Eight air lines, seven of 2 mm and one of 1.6 mm, turn round the little-finger edge of a glove from palm to back. The same edge has an open support band inside the glove that must be drawn closed. One part is to do both jobs.

1. It bridges the hand's edge between anchorages about 36 mm apart, palm to back.
2. On the back it is sewn to the mesh and to the support band. The mesh lies at 10° to the strap's end there.
3. On the palm side a separate adjusting tongue, 9 mm wide, is sewn inside it and takes the pull: up to 30 N by the wearer's hand.
4. The lines must be free to slide as the fist closes, and must not be pinched.
5. It does not stretch. 20 a year.

The strap must hold its length and still lie round a bundle of tubes. Nylon webbing 0.5 mm thick does that. It is cut flat and set by heat to a half turn of 18.25 mm radius, which spans 36.5 mm. Set to that curve, it stands round the lines and does not press on them while it is slack.

Drawn tight, it would. Both ends of the half turn would pull the same way, so 30 N would press the strap onto the lines and the hand's edge with 2 × 30 = 60 N, and the lines would not be free to slide. So the pull passes beneath them: the tongue, 9 mm wide and of the same webbing, runs on close on the mesh to the support band on the back, and is sewn there. The strap's point is sewn to the tongue over its first 8 mm, short of the lines.

This asks something of two neighbours, and the lines are free only with both. As those two are drawn now, the strap still misses that need, and it must not be made before they are changed. From the strap's point the tongue needs about 42 mm over the mesh to the band and 8 mm for its seam, 50 mm in all. It has 28 mm, so its designer is asked for 22 mm more. The designer of the lines is asked to lay all eight over the tongue, in at the strap's sides, past the point's seam.

The tongue bears the pull at 30 / (9 × 0.5) = 6.7 N/mm². Between its seams the strap is (13.5 − 8) + π × 18.25 = 63 mm long, and the tongue beneath it only about 42 − 8 = 34 mm, so the strap stays slack round the lines however hard the tongue is drawn.

Its width follows its work. At the hand's edge, where the lines turn, it is about 29 mm wide and keeps them together. Toward the back it narrows to about 18 mm, where it is sewn down; that end is cut at 10° to meet the mesh. Toward the palm it tapers to a point of about 7 mm, which is sewn down on the tongue, to keep the lines in. It bears none of the pull, and strap and tongue are one sewn piece, which does both jobs. The model at the end is of the strap alone, since the tongue is a separate piece.

Even if the 18 mm end bore the 30 N, that would be only 30 / (18 × 0.5) = 3.3 N/mm².

CAD program (CadQuery, mm):

```python
"""Ulnar strap. Gathers the lines at the edge of the hand, over the tongue that closes the palm band."""

import math
import cadquery as cq

CLOTH = 0.5
ULNAR_COURSE, ULNAR_SLANTS = ((28.5, -19.5), 170, [(13.5, 18.25, -180), (4.8, 0, 0)]), (0, 10)  # its first 8 mm are sewn to the tongue
ULNAR_EDGES = ((-13.5, 0.68, -0.3), (14.5, 0.12, -0.05))

start, heading, ((flat, radius, _), (last_flat, _, _)) = ULNAR_COURSE
edges = ULNAR_EDGES
slant = ULNAR_SLANTS[1]

# x runs along the first flat, and the half-turn rolls towards -y
angle = math.radians(heading)
course = cq.Plane(origin=(*start, 0), xDir=(math.cos(angle), math.sin(angle), 0), normal=(0, 0, 1))
half = CLOTH / 2
far = -2 * radius
tip_x = flat - last_flat

band = (
    cq.Workplane(course)
    .moveTo(0, half)
    .lineTo(flat, half)
    .threePointArc((flat + radius + half, -radius), (flat, far - half))
    .lineTo(tip_x, far - half)
    .lineTo(tip_x, far + half)
    .lineTo(flat, far + half)
    .threePointArc((flat + radius - half, -radius), (flat, -half))
    .lineTo(0, -half)
    .close()
    .extrude(60, both=True)
)

# Sloping lower and upper edges
for (high, x, y), waste in zip(edges, (-100, 100)):
    band = band.cut(
        cq.Workplane(cq.Plane(origin=(0, 0, high), normal=(-x, -y, 1)))
        .rect(200, 200)
        .extrude(waste)
    )

# Slanted end
way = course.xDir * -1
end = cq.Plane(
    origin=course.toWorldCoords((tip_x, far, 0)),
    xDir=way,
    normal=way.cross(cq.Vector(0, 0, 1)),
)
band = band.cut(
    cq.Workplane(end)
    .transformed(offset=(0, edges[1][0], 0), rotate=(0, 0, -slant))
    .center(10, 0)
    .rect(20, 120)
    .extrude(CLOTH, both=True)
)

result = band
```
